This block guides the two jaws of a small gripper in line, and it is the only thing that stops them. Datum: centre of its mounting face, depth measured toward the fingers.

- Body behind: 38 x 23 mm. M2.5 cap screws at (±13.4, ±8.6) pass through the block, heads not proud. 2 mm dowels at (0, ±8.6) enter 3 mm.
- Jaws: 8 mm wide, backs 4.7 mm deep under a 0.4 mm plate. Each runs on two rows of crossed rollers, 1.5 mm in diameter, row centres at y = ±4.25 and depth 6.2.
- From each jaw a round-ended foot, 9.4 x 4.8 mm, rises past the mounting face. Its centre must stop at 8.7 and 12.7 mm from the middle.
- A 3 x 6 x 2.5 mm bearing sits in the centre, its far side 2.6 mm deep.

One jaw can put 70 N along the fingers or 1.27 N m of tilt into its rollers. Grease, no seals. 1,000 a year.

Rolling contact needs hard, true tracks, so I mill the block from 420 stainless, harden the raceway zone and grind it. One piece has no gib to set; picking rollers by size sets the play.

The block is 8 mm high. A 9 mm wide, 4 mm deep channel carries a 90 degree vee in each wall. Each root has a groove 0.4 mm wide and 0.3 mm deep, where the grinding wheel runs out and the roller edges go free. The vees open by 0.3 mm at both ends to lead the rollers in.

Two slots, 5.4 mm wide, run from 4.0 to 17.4 mm from the middle. That is the foot's 9.4 mm plus 4 mm of travel, so their ends are the stops.

The bearing seat is blind and leaves 1.2 mm over the channel, with a recess that clears the inner ring. The screw heads sink into counterbores 2.6 mm deep. These leave only 0.5 mm to the broad faces, which I accept for a slim body.

CAD program (CadQuery, mm):

```python
"""Guide block. z = 0 is the face toward the fingers, and the mounting face is at z = 8.

Names that end in _Z are heights above the fingertips, which lie 18 mm below z = 0.
"""

import math
import cadquery as cq

WIDTH, THICK = 38, 23
CORNER = 1  # chamfer on the four upright edges
LEAD_IN = 0.3
FINGER_L, SLIDER_PROUD = 16, 2
GUIDE_H = 8
GUIDE_Z = FINGER_L + SLIDER_PROUD
FRONT_Z = GUIDE_Z + GUIDE_H
CLEARANCE = {1.6: 1.8, 2: 2.2, 2.5: 2.9}
DOWEL_SLIP = 2.02
DOWEL_HOLE = 4
BODY_SCREW = 2.5
GUIDE_SCREWS = [(sx * 13.4, sy * 8.6) for sx in (-1, 1) for sy in (-1, 1)]
GUIDE_CBORE_D = 4.8
GUIDE_CBORE_H = 2.6
FRONT_DOWELS = [(0, 8.6), (0, -8.6)]
FINGER_W = 8
SHUT, OPEN = 3, 1  # travel of each jaw from where it stands
CHANNEL_W, CHANNEL_H = 9, 4
RACE_Y, RACE_Z = (CHANNEL_W + FINGER_W) / 4, 19.8  # centre line of a roller row
ROLLER_D = 1.5
VEE = ROLLER_D / math.sqrt(2)  # from the row's centre to the root of each 90 degree vee
RELIEF_W, RELIEF_H = 0.4, 0.3  # groove along each root, where the wheel runs out and the rollers' edges go free
FOOT_X, FOOT_L, FOOT_W = 11.7, 9.4, 4.8
SLOT_W = FOOT_W + 0.6
SLOT_FROM, SLOT_TO = FOOT_X - FOOT_L / 2 - SHUT, FOOT_X + FOOT_L / 2 + OPEN  # the slot's ends are the jaw's two stops
PINION_Z = FRONT_Z + 0.2
BEARING_D = 6
BEARING_W = 2.5
RECESS_D = 5
RECESS_H = 0.2
COLLAR_H = 0.3
LOWER_BEARING_Z = PINION_Z - COLLAR_H - BEARING_W


def bearing_seat(depth):
    """A blind seat with a lead-in, and a recess under the inner ring."""
    profile = [
        (0, 0),
        (BEARING_D / 2 + LEAD_IN, 0),
        (BEARING_D / 2, -LEAD_IN),
        (BEARING_D / 2, -depth),
        (RECESS_D / 2, -depth),
        (RECESS_D / 2, -depth - RECESS_H),
        (0, -depth - RECESS_H),
    ]
    return cq.Workplane("XZ").polyline(profile).close().revolve(360, (0, 0, 0), (0, 1, 0))


def under(z=0):
    """A face that looks down, with x as it is seen from above and y reversed."""
    return cq.Workplane(cq.Plane(origin=(0, 0, z), xDir=(1, 0, 0), normal=(0, 0, -1)))


def vee(root, toward, z):
    """The corners of a 90 degree raceway seen along x, with its root at y = root."""
    return [(root, z), (root + toward * 1.5, z - toward * 1.5), (root + toward * 1.5, z + toward * 1.5)]


def raceway(root, toward, z, length):
    """The vee with the relief groove in its root."""
    relief = cq.Workplane("XY").box(length, 2 * RELIEF_H, RELIEF_W).translate((0, root, z))
    return cq.Workplane("YZ").polyline(vee(root, toward, z)).close().extrude(length / 2, both=True).union(relief)


guide = (
    cq.Workplane("XY")
    .box(WIDTH, THICK, GUIDE_H, centered=(True, True, False))
    .edges("|Z")
    .chamfer(CORNER)
    .cut(cq.Workplane("XY").box(WIDTH, CHANNEL_W, CHANNEL_H, centered=(True, True, False)))
)

for side in (-1, 1):
    root, z = side * (RACE_Y + VEE), RACE_Z - GUIDE_Z
    guide = guide.cut(raceway(root, -side, z, WIDTH))
    for end in (-1, 1):  # lead-in for the rollers
        mouth = (
            cq.Workplane("YZ", origin=(end * WIDTH / 2, 0, 0))
            .polyline(vee(root + side * LEAD_IN * math.sqrt(2), -side, z))
            .close()
            .workplane(offset=-end * LEAD_IN)
            .polyline(vee(root, -side, z))
            .close()
            .loft(ruled=True)
        )
        guide = guide.cut(mouth)

slots = (
    cq.Workplane("XY")
    .rarray(SLOT_FROM + SLOT_TO, 1, 2, 1)
    .slot2D(SLOT_TO - SLOT_FROM, SLOT_W)
    .extrude(GUIDE_H)
)

result = (
    guide.cut(slots)
    .copyWorkplane(under())
    .pushPoints(GUIDE_SCREWS)
    .cboreHole(CLEARANCE[BODY_SCREW], GUIDE_CBORE_D, GUIDE_CBORE_H)
    .copyWorkplane(cq.Workplane("XY", origin=(0, 0, GUIDE_H)))
    .pushPoints(FRONT_DOWELS)
    .hole(DOWEL_SLIP, DOWEL_HOLE)
    .cut(bearing_seat(FRONT_Z - LOWER_BEARING_Z).translate((0, 0, GUIDE_H)))
)
```
